This link joins a robot's two vertical axes, 275 mm apart, with a 24.3 mm cable bundle inside. Take x from the first axis, z from the underside. Below at x = 0 it mates with an 88 mm face: 30 mm pilot, eight M8 on 60, 8 mm dowel at x = -30. On top at x = 275 is a 68 mm face: 30 mm pilot, eight M6 on 46, 6 mm dowel at x = 252. These seats are parallel within 0.02 mm. Inside, the screws of each seat hold a pressure ring, with a 75 mm cap over their heads; the lower ring, 75 mm wide, is sunk 2 mm and takes an M4 earth screw at x = 21.2, y = -21.2. The lower cap reaches up to z = 21.2, the upper one down to z = 35.8. Opposite each, a cable sleeve needs a 76 mm bore, 96 mm recess and four M3 on 86. Stops have bosses at x = 84 below (20 mm, 50 kN) and x = 208 above (16 mm, 40 kN), bearing over 8 mm, and two M8 screws each, at x = 79.9, y = ±26 and at x = 210.3, y = ±17.3. A 42.5 × 12 mm cable clamp enters from below at x = 150; its 68 mm ears need a 4 mm recess and two M3 at y = ±29. A cable guide hangs inside on two M2.5 at x = 78, y = ±14. Gauge pins of 5 mm enter the top at x = 53, y = 0 and x = 220, y = 38. Each end takes a plate on four M2.5, at y = ±52.5, z = 4.5 and 52.5. Neighbours pass at z = -2 and 58. The tool, at x = 600, loads it with 1,050 N vertically; 300 a year.

A closed box resists both bending and twist and leaves a straight duct for the cables. Its section is constant, so I extrude it in 6063-T6 with a porthole die, saw it to 375 mm and mill the seats and holes.

The box is 114 × 57 mm, which fits between the neighbours. Its side walls are 8 mm, top and bottom 9 mm. Inside, it measures 98 × 39 mm. Past each cap 26.8 mm of that height is left, so the 24.3 mm bundle has 2.5 mm to spare.

As a beam, the arm is weakest at x = 0, where the sleeve's bore opens the top. If the two side walls alone carry 1,050 N × 600 mm, the stress is 73 MPa. The bending of the floor round the M8 screws, where seat and ring leave 6 mm of it, is to be tested.

Each seat is milled 1 mm into the wall, so its flatness doesn't depend on the extrusion.

The stops bear on the 9 mm walls. A full blow gives 50,000 / (20 × 8) = 312 MPa, which can dent the bore, so the arm is inspected after a crash.

CAD program (CadQuery, mm):

```python
"""First arm. x = 0 is the first axis; the underside lies at z = 205."""

import math
import cadquery as cq

PITCH = {2.5: 0.45, 3: 0.5, 4: 0.7, 5: 0.8, 6: 1, 8: 1.25, 10: 1.5, 12: 1.75}  # ISO 261 coarse
CORE = {2.5: 2.05, 3: 2.5, 4: 3.3, 5: 4.2, 6: 5, 8: 6.8, 10: 8.5, 12: 10.2}  # tap drills
CLEAR = {2.5: 2.9, 3: 3.4, 4: 4.5, 5: 5.5, 6: 6.6, 8: 9, 10: 11}  # ISO 273 medium
HEAD = {2.5: 4.5, 3: 5.5, 4: 7, 5: 8.5, 6: 10, 8: 13, 10: 16, 12: 18}  # ISO 4762
DRILL_POINT = 140
DOWEL_GRIP = 0.01


def ring(pcd, count, start=0.0, x=0.0):
    return [(x + pcd / 2 * math.cos(a), pcd / 2 * math.sin(a)) for a in (math.radians(start + 360 * k / count) for k in range(count))]


ELBOW_X = 275
SHOULDER = {"output": 88, "output_pcd": 60, "output_screw": 8, "ring_sunk": 2, "dowel": 8}
ELBOW = {"output": 68, "output_pcd": 46, "output_screw": 6, "dowel": 6}
ARM_PILOT = 30
SEAT_SUNK = 1
SHOULDER_STOP = {"r": 84, "boss": 20, "screw_angle": 18}  # the dog: middle radius, boss; its screws
ELBOW_STOP = {"r": 67, "boss": 16, "screw_angle": 15}
ZERO_PIN, SHOULDER_ZERO, ELBOW_ZERO = 5, (53, 0), (220, 38)
ARM_X, ARM_Z, ARM_W, ARM_CORNER = (-49, 326), (205, 262), 114, 3
ARM_WALL, ARM_SIDE = 9, 8
ARM_END_SCREWS = [(y, z) for y in (-52.5, 52.5) for z in (ARM_Z[0] + 4.5, ARM_Z[1] - 4.5)]
SLEEVE_FLANGE = 96
SLEEVE_SUNK = 3.5
SLEEVE_SPIGOT = 76
SLEEVE_PCD = 86
ARM_EARTH_ANGLE = -45
ARM_EARTH = ring(SHOULDER["output_pcd"], 1, ARM_EARTH_ANGLE)  # through the shoulder's pressure ring
CLAMP_WIDE = 12
GUIDE_X = 78
GUIDE_SCREW_Y = 14
SADDLE_X = 150
SADDLE_HALF = (21.25, 34)
SADDLE_SUNK = 4
SADDLE_SCREW_Y = 29
ARM_FLOOR = ARM_Z[0] + ARM_WALL


def bore(d, points, z, depth):
    """Round cutters at the points, from height z; a negative depth runs down."""
    return cq.Workplane("XY", origin=(0, 0, z)).pushPoints(points).circle(d / 2).extrude(depth)


def lead_in(d, x, z, way, size=0.6):
    return cq.Workplane(obj=cq.Solid.makeCone(d / 2 + size, d / 2 - 1, size + 1, cq.Vector(x, 0, z), cq.Vector(0, 0, way)))


def saddle_pocket(half, depth):
    return (
        cq.Workplane("XY", origin=(SADDLE_X, 0, ARM_Z[0]))
        .rect(CLAMP_WIDE + 1, 2 * half + 7)
        .extrude(depth)
        .edges("|Z")
        .fillet(3.5)
    )


def thread_depth(engaged, m):
    return math.ceil(2 * (engaged + 1.6 * PITCH[m])) / 2


# rectangular tube
length, height = ARM_X[1] - ARM_X[0], ARM_Z[1] - ARM_Z[0]
middle = (sum(ARM_X) / 2, 0, sum(ARM_Z) / 2)
hollow = (
    cq.Workplane("XY", origin=middle)
    .box(length, ARM_W - 2 * ARM_SIDE, height - 2 * ARM_WALL)
    .edges("|X")
    .fillet(4)
)
arm = (
    cq.Workplane("XY", origin=middle)
    .box(length, ARM_W, height)
    .edges("|X")
    .fillet(ARM_CORNER)
    .cut(hollow)
)

# Each wall is screwed and dowelled to one reducer, carries its dog, and holds the sleeve that lies opposite the other.
for z, way, unit, unit_x, sleeve_x, stop in (
    (ARM_Z[0], 1, SHOULDER, 0, ELBOW_X, SHOULDER_STOP),
    (ARM_Z[1], -1, ELBOW, ELBOW_X, 0, ELBOW_STOP),
):
    toward = math.copysign(1, sleeve_x - unit_x)
    dog_x = toward * stop["r"] * math.cos(math.radians(stop["screw_angle"]))
    dog_y = stop["r"] * math.sin(math.radians(stop["screw_angle"]))
    through = way * ARM_WALL
    arm = (
        arm.cut(bore(unit["output"] + 2, [(unit_x, 0)], z, way * SEAT_SUNK))  # the two seats are parallel within 0.02
        .cut(bore(ARM_PILOT, [(unit_x, 0)], z, through))  # H7
        .cut(bore(SLEEVE_SPIGOT, [(sleeve_x, 0)], z, through))
        .cut(bore(SLEEVE_FLANGE + 0.5, [(sleeve_x, 0)], z, way * SLEEVE_SUNK))
        .cut(lead_in(ARM_PILOT, unit_x, z + way * SEAT_SUNK, way))
        .cut(lead_in(SLEEVE_SPIGOT, sleeve_x, z + way * SLEEVE_SUNK, way))
        .cut(bore(CLEAR[unit["output_screw"]], ring(unit["output_pcd"], 8, 22.5, unit_x), z, through))
        .cut(bore(unit["dowel"] - DOWEL_GRIP, [(unit_x - unit["output_pcd"] / 2, 0)], z, through))
        .cut(bore(stop["boss"], [(unit_x + toward * stop["r"], 0)], z, through))
        .cut(bore(8, [(unit_x + dog_x, -dog_y), (unit_x + dog_x, dog_y)], z, through))
        .cut(bore(3, ring(SLEEVE_PCD, 4, 45, sleeve_x), z, through))
    )

# the shoulder's pressure ring is sunk, so that the harness passes over its cap
ring_d = SHOULDER["output_pcd"] + HEAD[SHOULDER["output_screw"]] + 2
arm = arm.cut(bore(ring_d + 0.5, [(0, 0)], ARM_FLOOR, -SHOULDER["ring_sunk"]))

# underside: saddle and earth screw
arm = (
    arm.cut(saddle_pocket(SADDLE_HALF[1], SADDLE_SUNK))
    .cut(saddle_pocket(SADDLE_HALF[0], ARM_WALL))
    .cut(bore(3, [(SADDLE_X, -SADDLE_SCREW_Y), (SADDLE_X, SADDLE_SCREW_Y)], ARM_Z[0], ARM_WALL))
    .cut(bore(4, ARM_EARTH, ARM_Z[0], ARM_WALL))
)

# top: guide screws and zero pins
arm = (
    arm.cut(bore(CLEAR[2.5], [(GUIDE_X, -GUIDE_SCREW_Y), (GUIDE_X, GUIDE_SCREW_Y)], ARM_Z[1], -ARM_WALL))
    .cut(bore(ZERO_PIN, [SHOULDER_ZERO, ELBOW_ZERO], ARM_Z[1], -ARM_WALL))
)

# A blind thread is drilled three pitches deeper and ends in the drill's point.
deep, pilot = thread_depth(6, 2.5), CORE[2.5] / 2
drilled = deep + 3 * PITCH[2.5]
tip = pilot / math.tan(math.radians(DRILL_POINT / 2))
end_screw = (
    cq.Workplane("XY")
    .polyline([(0, 0), (0, 2.5 / 2), (deep, 2.5 / 2), (deep, pilot), (drilled, pilot), (drilled + tip, 0)])
    .close()
    .revolve(360, (0, 0, 0), (1, 0, 0))
)
for y, z in ARM_END_SCREWS:
    arm = arm.cut(end_screw.translate((ARM_X[0], y, z)))
    arm = arm.cut(end_screw.mirror("YZ").translate((ARM_X[1], y, z)))

result = arm
```
